The mouth of an outdoor socket is closed by a lid that a hand-turned ring draws down. Design the seal between them, for IP67 at −25 to +40 °C.

All sizes are from the mouth's centre. The mouth carries a raised bead 1 mm wide, from radius 30.25 to 31.25. At the bottom it runs round a keyway 7.5 mm wide, where its outer edge reaches 37.2 mm from the centre. The lid has a groove from radius 26.3 to 33.75, with a bulge 15.9 mm wide reaching 39.7 mm over the keyway. With the lid locked, 2 mm remains between groove floor and bead. The seal must stay in the lid when it opens, and must give way to a light turn of the hand. We build 50,000 sockets a year.

A solid rubber seal would need much more force from the ring, so this one is closed-cell EPDM sponge. At 3 mm thick it is squeezed by a third where the bead presses it into the 2 mm gap. Die cutting from self-adhesive sheet gives the flat shape and holds it in the lid.

The inside is a plain circle of radius 26.5, 0.2 mm clear of the groove's inner wall. The outside has radius 32.95 and follows the keyway with a lobe 14.3 mm wide that reaches 38.9 mm. This leaves 0.8 mm to the groove's outer wall, where the sponge can spread. The bead has 1.7 mm of sponge outside it and about 3.7 mm inside, so it stays on the seal even if the lid shuts a little off centre.

The part in CadQuery (millimetres):

```python
"""Lid gasket."""

import cadquery as cq

BORE_R = 29.55
KEY_W, KEY_REACH = 7.5, 35.5
GASKET_T = 3
GASKET_IN_R = 26.5
GASKET_W = 3.4

centre = KEY_REACH - KEY_W / 2

keyway = (
    cq.Workplane("XY")
    .center(0, -centre)
    .circle(KEY_W / 2 + GASKET_W)
    .extrude(GASKET_T)
)

gasket = (
    cq.Workplane("XY")
    .circle(BORE_R + GASKET_W)
    .extrude(GASKET_T)
    .union(keyway)
    .cut(cq.Workplane("XY").circle(GASKET_IN_R).extrude(GASKET_T))
)

result = gasket
```
